A small servo moves its control surface through an arm that pulls a pushrod of 1 mm wire, hooked in 6 or 8 mm from the axis. The working pull is 7 N, and at stall it reaches 21 N at 8 mm. The arm fits a 15-tooth splined shaft, 3.9 mm over the teeth and 3.4 mm at the roots, which reaches 3.3 mm up from the hub's underside; a 2 mm screw with a 4 mm head holds it down. The servo's collar ends 0.3 mm below the hub, and the bent wire needs 3 mm of free height above that collar. Users choose the arm's direction and may swap sides. 100,000 a year.

Four equal arms let the user hook up on any side without refitting the horn. I mould it in unfilled PA6, which gives enough to take a push fit 0.03 mm tight on the spline and is tough in a crash.

The arms sit at the top of a hub 7.2 mm across, 3.4 mm above its underside, so the wire has 3.7 mm over the collar. They are 1.3 mm thick, taper outward and end at a 9.7 mm radius, with 1.1 mm holes at 6 and 8 mm. The wire has to turn in them, and 1 mm holes would have no play on it and might need easing. The 0.1 mm of play lets the arm move freely by 0.7° with the wire at 8 mm and by 1° at 6 mm. At stall the root sees 21 N × 4.4 mm = 92 N mm on a section 4.8 × 1.3 mm, or 18 MPa, which PA6 carries.

The socket is 3.3 mm deep with a cone at its mouth to find the spline. Above it, 1.1 mm of material takes the screw's clamp. The head sits in a 4.3 mm recess inside a low rim, and the inner corners between arms are rounded at 1 mm.

The model, in FreeCAD:

```python
"""Horn. z = 0 is the hub's underside."""

import FreeCAD as App
import Part
from FreeCAD import Vector
from math import cos, hypot, radians, sin, tan


def step(point, distance, angle):
    """The point that lies at this distance and angle from another."""
    return point + Vector(distance * cos(radians(angle)), distance * sin(radians(angle)), 0)


DRAFT = 0.55  # degrees, on the hub's side
EDGE_R = 0.2
LEAD_IN = 0.3
SPLINE_D, SPLINE_ROOT_D, SPLINE_TEETH = 3.9, 3.4, 15  # 15-tooth micro servo spline
SHAFT_TOP_Z = 28.9
SPLINE_GRIP = 0.03
HORN_R = 9.7
HORN_T = 1.3
HORN_Z = 25.6
HORN_TOP_Z = 30.3
ARM_ROOT_W, ARM_TIP_W, ARM_TIP_R, ARM_ROOT_R, HUB_D = 5.6, 3.5, 1.2, 1, 7.2
HORN_HOLES, HORN_HOLE_D = (6, 8), 1.1  # 1 mm pushrod wire turns in them
HORN_RIM_D, HORN_RIM_H, HORN_RECESS_D, HORN_RECESS_H = 5.6, 0.3, 4.3, 0.3
HORN_SCREW_D = 2


def face(points):
    return Part.Face(Part.makePolygon(points + points[:1]))


def serration(z, angle, grip=0):
    """The output spline, or the socket that is so much smaller."""
    pitch = 360 / SPLINE_TEETH
    corners = [(SPLINE_ROOT_D, -0.4), (SPLINE_D, -0.12), (SPLINE_D, 0.12), (SPLINE_ROOT_D, 0.4)]
    return face([step(Vector(0, 0, z), (d - grip) / 2, angle + (k + part) * pitch) for k in range(SPLINE_TEETH) for d, part in corners])


height = HORN_TOP_Z - HORN_Z
hub_h = height - HORN_T
top = height + HORN_RIM_H

# the sides of neighbouring arms meet at (root, root)
root = ARM_ROOT_W / 2 / (1 + (ARM_ROOT_W - ARM_TIP_W) / 2 / HORN_R)
outline = []
for k in range(4):
    turn = App.Rotation(Vector(0, 0, 1), 90 * k)
    for x, y in [(HORN_R, -ARM_TIP_W / 2), (HORN_R, ARM_TIP_W / 2), (root, root)]:
        outline.append(turn.multVec(Vector(x, y, hub_h)))
horn = face(outline).extrude(Vector(0, 0, HORN_T))


def uprights(shape, low, high):
    """The arms' vertical edges between these distances from the axis."""
    centres = [(e, e.CenterOfMass) for e in shape.Edges]
    return [e for e, c in centres if abs(c.z - hub_h - HORN_T / 2) < 0.01 and low < hypot(c.x, c.y) < high]


horn = horn.makeFillet(ARM_TIP_R, uprights(horn, HORN_R, 2 * HORN_R))
horn = horn.makeFillet(ARM_ROOT_R, uprights(horn, 0, HUB_D))
horn = horn.makeFillet(EDGE_R, [e for e in horn.Edges if e.CenterOfMass.z > height - 0.01])

hub = Part.makeCone(HUB_D / 2 - hub_h * tan(radians(DRAFT)), HUB_D / 2, hub_h)
rim = Part.makeCylinder(HORN_RIM_D / 2, HORN_RIM_H, Vector(0, 0, height))  # rim round the screw's head
rim = rim.makeFillet(EDGE_R, [e for e in rim.Edges if e.CenterOfMass.z > top - 0.01])
horn = horn.fuse(hub).fuse(rim).removeSplitter()

horn = horn.cut(serration(0, 0, SPLINE_GRIP).extrude(Vector(0, 0, SHAFT_TOP_Z - HORN_Z)))
horn = horn.cut(Part.makeCone(SPLINE_D / 2 + LEAD_IN, SPLINE_D / 2 + LEAD_IN - 1, 1))
horn = horn.cut(Part.makeCylinder(HORN_SCREW_D / 2 + 0.1, top))
horn = horn.cut(Part.makeCylinder(HORN_RECESS_D / 2, HORN_RECESS_H + HORN_RIM_H, Vector(0, 0, height - HORN_RECESS_H)))
for radius in HORN_HOLES:
    for k in range(4):
        horn = horn.cut(Part.makeCylinder(HORN_HOLE_D / 2, top, step(Vector(0, 0, 0), radius, 90 * k)))

result = horn.removeSplitter()
Part.show(result)
```
